Please close the hand hole in a robot's tubular forearm, through which fitters reach the wrist cables.

The hole is 140 × 60 mm with round ends. Round it lies a flat machined rim, 178 × 98 mm outside, also with round ends. From the hole's centre, M5 threads sit at 79 mm each way along the forearm and 39 mm each way across it. A rubber gasket, 174 × 94 mm outside, 1 mm thick and 16 mm wide, lies on the rim and is squeezed to 0.8 mm.

The joint must stay tight under 1 m of water, in die spray at up to 50 °C. It is opened only for service. The forearm turns close to other equipment, so keep the cover low. We need 400 a year.

The rim is flat, so the cover can be a flat sheet with no forming at all. I cut it by laser from 6 mm S235, tumble the edges and paint it. For 400 a year that needs no tool.

The outline follows the gasket, 174 × 94 mm, and stays 2 mm inside the rim, so no edge stands out to catch. Four 5.5 mm holes match the threads and take low button-head screws.

One metre of water presses with 0.01 MPa. Across the 60 mm width of the hole, even a 2 mm sheet would bend by only about 0.01 mm, far less than the gasket's 0.2 mm of squeeze. The screws stand 88 mm apart in a straight line, and the sheet has to spread their force over the rubber between them. At 2 mm it couldn't. Squeezed by a fifth, the rubber pushes back with about 1 MPa, which is 16 N on each millimetre of its length. A 2 mm strip as wide as the gasket, held at both screws, would bow by 16 × 88⁴ / (384 × 210 000 × 10.7) = 1.1 mm, over five times the squeeze, so the cover could leak between its screws. The sheet is therefore 6 mm thick: the bow falls to 0.04 mm, a fifth of the squeeze. The cover stands 6.8 mm above the rim, 4 mm more than a 2 mm one would. Its screws are 12 mm long and reach 5.2 mm into their threads, just over their own diameter.

CAD program (CadQuery, mm):

```python
"""Forearm cover. x runs along the forearm, and the hole's centre lies at x = 805, y = 0; the face at z = 0 lies on the gasket."""

import cadquery as cq

CLEARANCE = {3: 3.4, 4: 4.5, 5: 5.5, 6: 6.6, 8: 9, 10: 11, 12: 13.5, 16: 17.5, 20: 22, 24: 25}

OVAL = [(765, 0, 47), (845, 0, 47)]
OVAL_SHEET = 6  # stiff enough to press the gasket between screws 88 apart
OVAL_BOLTS = [(726, 0), (884, 0), (805, 39), (805, -39)]

(x0, y0, r), (x1, _, _) = OVAL

result = (
    cq.Workplane("XY")
    .center((x0 + x1) / 2, y0)
    .slot2D(x1 - x0 + 2 * r, 2 * r)
    .extrude(OVAL_SHEET)
    .cut(cq.Workplane("XY").pushPoints(OVAL_BOLTS).circle(CLEARANCE[5] / 2).extrude(OVAL_SHEET))
)
```
